We need the load-carrying deck of a small tracked classroom robot, 3,000 a year. It carries 5 kg at its centre and ties the two side plates together.

Datum is the deck's centre, x forward, y left.

- Side plates: M4 screws at x = ±33 and ±62.5, y = ±69.5, into flanges under the deck that reach in to y = ±60.
- Four posts above and four standoffs below share M3 studs at x = ±33, y = ±45.5.
- One standard servo (body 20 x 40 mm, long side across) near the centre, and a 9 g servo (12 x 23 mm) near each end, each let in from above.
- Plenty of M3 fixing points for accessories, and passages for cables.

The tracks push up at y = ±110, through stiff side plates; stay inside their inner edges at y = ±90. A stop lever ends at x = -107.7 below the deck and must stick out at least 5 mm behind it. Sag under load should stay below 1 mm. Indoor use, handled by children.

The deck is a flat panel with many openings, so I laser-cut it from 2 mm 5052-H32 and anodise it. Any hole pattern then comes in the same cut.

The size is 199 x 157 mm with 10 mm corners. That leaves 11.5 mm to each track and lets the stop lever stand out 8 mm.

Strength is checked along the centre line, where windows, cable holes and a slot leave 129 mm of metal. Half of 49 N on the 110 mm lever to a track's centre gives 2,700 N mm, so about 31 MPa and, between the screw rows, 0.9 mm of sag. 1.5 mm sheet would sag about 2 mm, over the limit.

The servo windows are 21 x 41.5 and 12.5 x 24 mm, with 3 mm notches for the fixing screws. The large window's notches end 24.75 mm from its middle, so a standard servo needs thin M2 screws. That window and the front small one are widened for the lead. Of forty 3.2 mm holes, the post holes among them, all but nine take M3 screws, and two 10 mm holes pass cables. Eight of the nine lie over the flanges. The ninth, at x = -30, y = -49.5, is 5 mm from the middle of a post, and a 5.5 mm screw head beside the post's 5 mm hexagon needs at least 5.25 mm.

The model, in FreeCAD:

```python
"""Main deck."""

import FreeCAD as App
import Part
from FreeCAD import Vector

SHEET = 2
M3_HOLE = 3.2
M4_HOLE = 4.3
SIDES = (-1, 1)
QUARTERS = [(-1, -1), (1, -1), (-1, 1), (1, 1)]
DECK_L = 199
DECK_W = 157
DECK_R = 10
DECK_SCREWS_X, DECK_SCREW_Y = (-62.5, -33, 33, 62.5), 69.5
POST_X = 33
POST_Y = 45.5
DECK_HOLES_EACH_CORNER = [(89.5, 67), (40, 65.5), (55.5, 65.5), (40, 51), (55.5, 51), (62.5, POST_Y), (62.5, 38), (POST_X, 38), (POST_X, POST_Y)]
DECK_BOARD_HOLES = [(x, y) for x in (-30, 47) for y in (-49.5, 28.5)]
DECK_SMALL_HOLES, SMALL_HOLE = [(-63, 27), (-15.5, 27), (-50.5, 19.5), (-22.5, 19.5), (-58.5, -25), (-37.5, -25), (-30.5, -25)], 2.8
DECK_CORNER_SLOT = ((88, 54.5), (76, 66))
DECK_CROSS_SLOT_X, CROSS_SLOT_L = -46, 31
CABLE_HOLES_X, CABLE_HOLE = (-58.5, 57), 10
SERVO_X, SERVO_WINDOW, SERVO_NOTCH_PITCH, SERVO_NOTCH_SPAN = 8.5, (21, 41.5), 10, 49.5  # takes a standard servo
MICRO_X, MICRO_WINDOW, MICRO_NOTCH_SPAN, NOTCH_W = 76.5, (12.5, 24), 32, 3  # takes a 9 g servo


def corners(points):
    return [(sx * x, sy * y) for x, y in points for sx, sy in QUARTERS]


def hole(x, y, diameter):
    return Part.makeCylinder(diameter / 2, SHEET + 2, Vector(x, y, -1))


def window(x, y, length, width):
    return Part.makeBox(length, width, SHEET + 2, Vector(x - length / 2, y - width / 2, -1))


def slot(a, b, width=M3_HOLE):
    a, b = Vector(a[0], a[1], -1), Vector(b[0], b[1], -1)
    along = (b - a) * (width / 2 / (b - a).Length)
    side = Vector(along.y, -along.x, 0)
    outline = Part.Wire([
        Part.LineSegment(a + side, b + side).toShape(),
        Part.Arc(b + side, b + along, b - side).toShape(),
        Part.LineSegment(b - side, a - side).toShape(),
        Part.Arc(a - side, a - along, a + side).toShape(),
    ])
    return Part.Face(outline).extrude(Vector(0, 0, SHEET + 2))


def notch(x, span):
    y = (span - NOTCH_W) / 2
    return slot((x, -y), (x, y), NOTCH_W)


def micro_window(x):
    return [window(x, 0, *MICRO_WINDOW), notch(x, MICRO_NOTCH_SPAN)]


cuts = [slot(*[(sx * x, sy * y) for x, y in DECK_CORNER_SLOT]) for sx, sy in QUARTERS]
cuts += [hole(x, s * DECK_SCREW_Y, M4_HOLE) for x in DECK_SCREWS_X for s in SIDES]
cuts += [hole(x, y, M3_HOLE) for x, y in corners(DECK_HOLES_EACH_CORNER) + DECK_BOARD_HOLES]
cuts += [hole(x, y, SMALL_HOLE) for x, y in DECK_SMALL_HOLES]
cuts += [hole(x, 0, CABLE_HOLE) for x in CABLE_HOLES_X]
cuts.append(notch(DECK_CROSS_SLOT_X, CROSS_SLOT_L))
cuts += micro_window(-MICRO_X) + micro_window(MICRO_X)
cuts.append(hole(MICRO_X - 2, 0, 2 * 5.3))  # room for the servo's lead
cuts.append(window(SERVO_X, 0, *SERVO_WINDOW))
cuts += [notch(SERVO_X + s * SERVO_NOTCH_PITCH / 2, SERVO_NOTCH_SPAN) for s in SIDES]
cuts.append(window(SERVO_X, -SERVO_WINDOW[1] / 2, SERVO_NOTCH_PITCH, 4))  # room for the servo's lead

deck = Part.makeBox(DECK_L, DECK_W, SHEET, Vector(-DECK_L / 2, -DECK_W / 2, 0))
deck = deck.makeFillet(DECK_R, [e for e in deck.Edges if e.BoundBox.ZLength > SHEET / 2])

result = deck.cut(cuts).removeSplitter()
Part.show(result)
```
